The two driven wheels of a 660 g floor toy need tyres that grip smooth floors well enough to turn it on the spot; that is 120,000 tyres a year. Take the tyre's inner side as zero and measure outward along the axle. The rim is 38.4 mm across at 0.2 mm and 38.0 mm at 14.0 mm, and ends in a flat face at 14.6 mm. A domed cap, screwed on afterwards, has an edge 35 mm across, 1.8 mm wide, at 17 mm. The leg's foot ends 0.6 mm inside zero, and the axle is 24 mm above the floor. Each tyre carries about 1.6 N. The drive gives up to about 0.08 N m before its clutch slips, and children pull at the tyre.

Grip asks for something soft. TPE has it and can be injection moulded like the rest of the toy.

The axle's height fixes the diameter at 48 mm as moulded. Stretched over the rim, the tyre grows to about 48.7 mm, which lifts the axle by some 0.3 mm and does no harm. The tread is crowned, down to 43.6 mm at the shoulders, and these are rounded by 1.5 mm. The tyre is 17 mm wide and fills the space up to the cap.

The bore is 0.8 mm smaller than the rim in diameter, a stretch of 2 percent, so the tyre holds by its own tension and needs no glue. The bore follows the rim's taper.

A lip, 2.4 mm thick, reaches inward to a 32 mm hole. It lies between the rim's face and the cap's edge, which overlaps it by 1.5 mm as moulded, and by about 1.1 mm once the rim's stretch has widened the hole. A child who pulls the tyre outward meets the cap, and one who pushes it inward meets the rim. The mould parts at the middle of the tread, where the tyre is widest, and one core from the inner side forms both the bore and the lip's hole.

The part in CadQuery (millimetres):

```python
"""Rear tyre. Soft, and stretched over its rim."""

import cadquery as cq

AXLE_Z = 24
TYRE_R = AXLE_Z
TYRE_SHOULDER_R = 21.8
TYRE_WIDTH = 17
RIM_R, TYRE_STRETCH = 19.2, 0.4
CAP_R = 17.5
TYRE_LIP = 2.4
RIM_TOP = TYRE_WIDTH - TYRE_LIP
bore = RIM_R - TYRE_STRETCH

lip_r = CAP_R - 1.5
ring = (
    cq.Workplane("XZ")
    .moveTo(TYRE_SHOULDER_R, TYRE_WIDTH)
    .lineTo(lip_r, TYRE_WIDTH)
    .lineTo(lip_r + 0.05, RIM_TOP)
    .lineTo(bore - 0.2, RIM_TOP)
    .lineTo(bore, 0)
    .lineTo(TYRE_SHOULDER_R, 0)
    .threePointArc((TYRE_R, TYRE_WIDTH / 2), (TYRE_SHOULDER_R, TYRE_WIDTH))
    .close()
    .revolve(360, (0, 0, 0), (0, 1, 0))
    .edges("%CIRCLE")
    .edges(cq.selectors.RadiusNthSelector(-1))
    .fillet(1.5)
)

result = ring
```
